A cleaning robot's brush roller turns at 1,200 rpm on a 3 mm steel pin at its free end. Design the holder for that pin's bearing, a bought sintered bush of 3 mm bore, 6 mm outside and 4 mm long.

The holder sits in a pocket of the brush housing that is open at the bottom. Measured from the roller's axis, the pocket is 12.4 mm wide and runs from 7.0 mm below, where a removable guard closes it, to 7.1 mm above. It is 9.0 mm deep along the axis. Width and depth are those at its mouth: the four walls lean in by 0.5 degrees, to 12.15 and 8.75 mm at the top. The pin reaches 5.4 mm into the holder from its inner face.

Owners drop the roller out to cut off hair, and the bearing should come away with it, with no tools. If something snags the brush near this end, the pin pushes sideways with up to 14 N. The place is dusty and sometimes damp. 60,000 are needed a year.

The guard already closes the pocket, so the holder needs no fastening. I make it a plain block that drops in and out: 12 x 14 x 8.6 mm, with 0.1 mm of play in height and, at each side, 0.2 mm at the pocket's mouth and 0.08 mm at its top. The flat sides keep it from turning.

The bronze bush does the running, at 14 / (3 x 4) = 1.2 MPa, so the block itself can be moulded ABS. The bush presses into a 6 mm seat, 4 mm deep, that tapers slightly. Behind it a 4 mm bore goes on to 7 mm, so the pin's end turns free, and a closed end keeps dust out from behind. The bush's inner end stays open toward the brush, so hair and dust must be wiped off there whenever the roller is out.

A solid block this thick would sink and pull the seat out of round. It is therefore cored from the back to a 1.6 mm front web and 1.3 mm outer walls. An 8.2 mm boss is left round the bush, tied to the walls by a rib in each direction.

The part in CadQuery (millimetres):

```python
"""Bearing block. z runs along the roller's axis, outward from the block's inner face at z = 0; y points up."""

import cadquery as cq

DRAFT = 0.5

BLOCK = (12, 14, 8.6)

wide, high, deep = BLOCK

outline = cq.Sketch().rect(wide, high).vertices().fillet(1)
pockets = (
    cq.Sketch()
    .rect(wide - 2 * 1.3, high - 2 * 1.3)
    .vertices()
    .fillet(2 - 1.3)
    .reset()
    .circle(8.2 / 2, mode="s")
    .rect(1.2, 20, mode="s")
    .rect(20, 3.4, mode="s")
)

block = (
    cq.Workplane("XY")
    .placeSketch(outline)
    .extrude(deep, taper=DRAFT)
    .cut(cq.Workplane("XY").circle(6 / 2).extrude(4, taper=0.3))
    .cut(cq.Workplane("XY", origin=(0, 0, 4)).circle(4 / 2).extrude(deep - 1.6 - 4, taper=DRAFT))
    .cut(cq.Workplane("XY", origin=(0, 0, deep)).placeSketch(pockets).extrude(1.6 - deep, taper=DRAFT))
)

result = block
```
